A navigation sensor stands on a seat plate at the top of a robot's post. Design the wrap-around hood that hides its base and wiring and carries a depth camera at the front. Separate plates will close its top and back.

Heights are from the seat's underside; distances run forward from the post's rear face.
- Seat: 210 wide, reaching 131 forward. Plates flush with its edges have M4 threads at 17 and 60 forward, 92 down.
- Sensor: its optics begin 70 up and must see all round.
- Camera bracket: two M4 screws through the hood's front, 60 either side of the middle and 56 down. It leaves under the front edge, 72 down.
- Another sensor's bracket begins 130 down.
- Coated pieces must still slide together.
- 300 a year.

One strip of 2 mm S235 makes the front and both sides. The laser cuts outline and holes together, and two bends on the brake turn it into a U. The closing plates are welded in, and the hood is then coated as one.

Inside it is 211 wide, so it has 0.5 to the seat each side. The powder takes 0.16 of that, and the side screws draw up the rest. The front's inner face lies 138 forward, 7 clear of the seat.

The sides rise 50 above the seat's underside. With the top plate that makes 52, well below the optics at 70. At the back they reach 115 down, past the screws. The front stops 70 down, so the camera's bracket can come out beneath it, and a slanted cut joins the two heights.

Every screw hole is 4.5, for M4. The camera's lead comes out of the post, so it is unplugged first. The hood then lifts straight off after four screws, with the camera on it.

The model, in FreeCAD:

```python
"""Head hood. z is the height above the floor, and x runs to the rear: the seat's underside lies at z = 2120, the post's rear face at x = 215."""

import FreeCAD as App
import Part
from FreeCAD import Vector

SIDES = (-1, 1)  # either side of the middle
PX = Vector(1, 0, 0)
PY = Vector(0, 1, 0)
CLEAR = {3: 3.4, 4: 4.5, 5: 5.5, 6: 6.6, 8: 9, 10: 11, 12: 13.5, 16: 17.5}  # clearance holes, ISO 273 medium
POST = (40, 200)
CHEEK_PLAY = 1
HEAD_X, HEAD_Z, HEAD_T, HEAD_CHAMFER = (75, 223), (2005, 2172), 2, (122, 2050)
HEAD_CHEEK_T, HOOD_PLAY = 4, 0.5  # on each side, of which the powder takes 0.16
HEAD_CHEEK_Y = POST[1] / 2 + CHEEK_PLAY + HEAD_CHEEK_T
HEAD_Y = HEAD_CHEEK_Y + HOOD_PLAY + HEAD_T
HEAD_SCREWS = [(155, 2028), (198, 2028)]
VISOR_SCREWS = [(s * 60, 2064) for s in SIDES]


def rounded(shape, radius, *places):
    """The shape with a fillet on the edges whose middles lie at these places."""
    edges = [e for e in shape.Edges if any(e.CenterOfMass.distanceToPoint(Vector(*p)) < 1e-3 for p in places)]
    return shape.makeFillet(radius, edges)


(front, rear), (foot, top) = HEAD_X, HEAD_Z
length, height = rear - front, top - HEAD_T - foot
middle = foot + height / 2

# The sheet, bent around the front
outer = Part.makeBox(length, 2 * HEAD_Y, height, Vector(front, -HEAD_Y, foot))
outer = rounded(outer, 2 * HEAD_T, *((front, s * HEAD_Y, middle) for s in SIDES))
inner_y = HEAD_Y - HEAD_T
inner = Part.makeBox(length, 2 * inner_y, height, Vector(front + HEAD_T, -inner_y, foot))
inner = rounded(inner, HEAD_T, *((front + HEAD_T, s * inner_y, middle) for s in SIDES))
hood = outer.cut(inner)

# The outline from the side
corners = [(front, top), (front, HEAD_CHAMFER[1]), (front + 12, HEAD_CHAMFER[1]), (HEAD_CHAMFER[0], foot), (rear, foot), (rear, top)]
points = [Vector(x, -HEAD_Y, z) for x, z in corners]
side = Part.Face(Part.makePolygon(points + points[:1])).extrude(PY * (2 * HEAD_Y))
side = rounded(side, 10, (HEAD_CHAMFER[0], 0, foot))
side = rounded(side, 3, (rear, 0, foot))
hood = hood.common(side)

# Screw holes
drills = [Part.makeCylinder(CLEAR[4] / 2, 2 * HEAD_Y + 2, Vector(x, -HEAD_Y - 1, z), PY) for x, z in HEAD_SCREWS]
drills += [Part.makeCylinder(CLEAR[4] / 2, 2 * HEAD_T + 1, Vector(front - 1, y, z), PX) for y, z in VISOR_SCREWS]
hood = hood.cut(drills)

result = hood.removeSplitter()
Part.show(result)
```
